When a SATA lead is plugged in live, grounds and pre-charge lines must touch before the others. This contact makes that early touch, and eleven sit in each adapter, 2.2 million a year. Take y up from the contact face of the plug's tongue and z forward from the wall at its root. The contact enters from behind through a slit 0.86 mm wide, from y 0 to 0.27, in a wall whose back is at z −2.5. The slit runs on as an open groove in the tongue's contact face, up to z 4.4. The later contacts end at z 3.9 and the tongue at 4.9; the lead must touch 0.4 to 0.6 mm earlier here. Nothing may stand proud of the tongue. Below, a board 1.0 mm thick has its top at y −2.2 and a 0.7 mm hole at z −3.3. It carries 1.5 A and takes about 2 N of friction from the lead. Some neighbours are 100-ohm data lines, which suffer from wide metal inside the wall.

The lead brings the springs, so this contact only has to lie still and conduct. Brass C260, 0.25 mm thick, does that for less than spring bronze. It is stamped and bent in a progressive die, with 0.38 µm of gold, thin enough to keep the solder joint tough.

The pad is 0.84 mm wide and ends at z 4.4, which is 0.5 mm ahead of the later contacts. Its face lies 0.02 mm inside the tongue's, and its tip corners are cut back 0.2 mm.

At the back of the wall, one pair of barbs measures 0.92 mm across and bites into the 0.86 mm slit against the lead's friction. Ahead of them the strip narrows to 0.45 mm, which takes metal away from beside the data lines.

The tail keeps that 0.45 mm width, turns square down at z −3.3 with a 0.3 mm inside radius, and passes the board by 0.6 mm for soldering.

The part in FreeCAD (millimetres):

```python
"""Long plug contact."""

import math

import FreeCAD as App
import Part
from FreeCAD import Vector

PITCH = 1.27
BARB_L, BITE = 0.4, 0.04  # barbs on the contacts
BOARD_T = 1
TAIL_OUT = 0.6
PLUG_H = 4
PLUG_TOP = 1.8
WALL_T = 2.5
PLUG_BOTTOM = PLUG_TOP - PLUG_H
BLADE_T = 0.25
BLADE_R = 0.3
BLADE_W = 0.84
BLADE_TAIL = 0.45
BLADE_PLAY = 0.02
BLADE_CORNER = 0.2
LONG_Z = 4.4
TAIL_Z = -3.3
BLADE_BARBS = 1
NECK_Z = -1.6  # from here to the wall's face a blade is as narrow as its tail, which keeps the pairs' impedance up


def barbs(width, start, count):
    """Half outline (x, z) of saw teeth that ramp in toward +z."""
    return [(width / 2 + out, start + (2 * i + 1) * BARB_L + up) for i in range(count) for out, up in ((0, 0), (BITE, 0), (0, BARB_L))]


def blade(tip):
    """A plug contact: centre line (y, z) from the tail's end, half outline (x, z), thickness and inside bend radius. Its tail turns down through the board."""
    y, half = BLADE_PLAY + BLADE_T / 2, BLADE_W / 2
    outline = [(BLADE_TAIL / 2, -WALL_T), (half, -WALL_T), *barbs(BLADE_W, -WALL_T, BLADE_BARBS),
               (BLADE_TAIL / 2, NECK_Z), (BLADE_TAIL / 2, -BLADE_CORNER), (half, 0), (half, tip - BLADE_CORNER), (half - BLADE_CORNER, tip)]
    return [(PLUG_BOTTOM - BOARD_T - TAIL_OUT, TAIL_Z), (y, TAIL_Z), (y, tip)], outline, BLADE_T, BLADE_R


def formed_strip(path, outline, thickness, radius):
    """A strip bent along path (y, z) and trimmed to the half outline (x, z)."""
    half = [(outline[0][0], path[0][1] - thickness), *outline, (outline[-1][0], path[-1][1] + thickness)]
    (end, _), (y, z), (_, tip) = path
    t, outer = thickness / 2, radius + thickness
    x = -PITCH / 2
    centre = Vector(x, y + t - outer, z - t + outer)
    down, across = Vector(0, 0, -1), Vector(0, 1, 0)
    middle = Vector(0, math.sqrt(0.5), -math.sqrt(0.5))

    tail_outer, tail_inner = Vector(x, end, z - t), Vector(x, end, z + t)
    tip_outer, tip_inner = Vector(x, y + t, tip), Vector(x, y - t, tip)
    edges = [
        Part.LineSegment(tail_outer, centre + down * outer),
        Part.Arc(centre + down * outer, centre + middle * outer, centre + across * outer),
        Part.LineSegment(centre + across * outer, tip_outer),
        Part.LineSegment(tip_outer, tip_inner),
        Part.LineSegment(tip_inner, centre + across * radius),
        Part.Arc(centre + across * radius, centre + middle * radius, centre + down * radius),
        Part.LineSegment(centre + down * radius, tail_inner),
        Part.LineSegment(tail_inner, tail_outer),
    ]
    strip = Part.Face(Part.Wire([e.toShape() for e in edges])).extrude(Vector(PITCH, 0, 0))

    points = [Vector(px, -PLUG_H, pz) for px, pz in [*half, *[(-hx, hz) for hx, hz in reversed(half)]]]
    trim = Part.Face(Part.makePolygon([*points, points[0]])).extrude(Vector(0, 2 * PLUG_H, 0))
    return strip.common(trim)


result = formed_strip(*blade(LONG_Z))
Part.show(result)
```
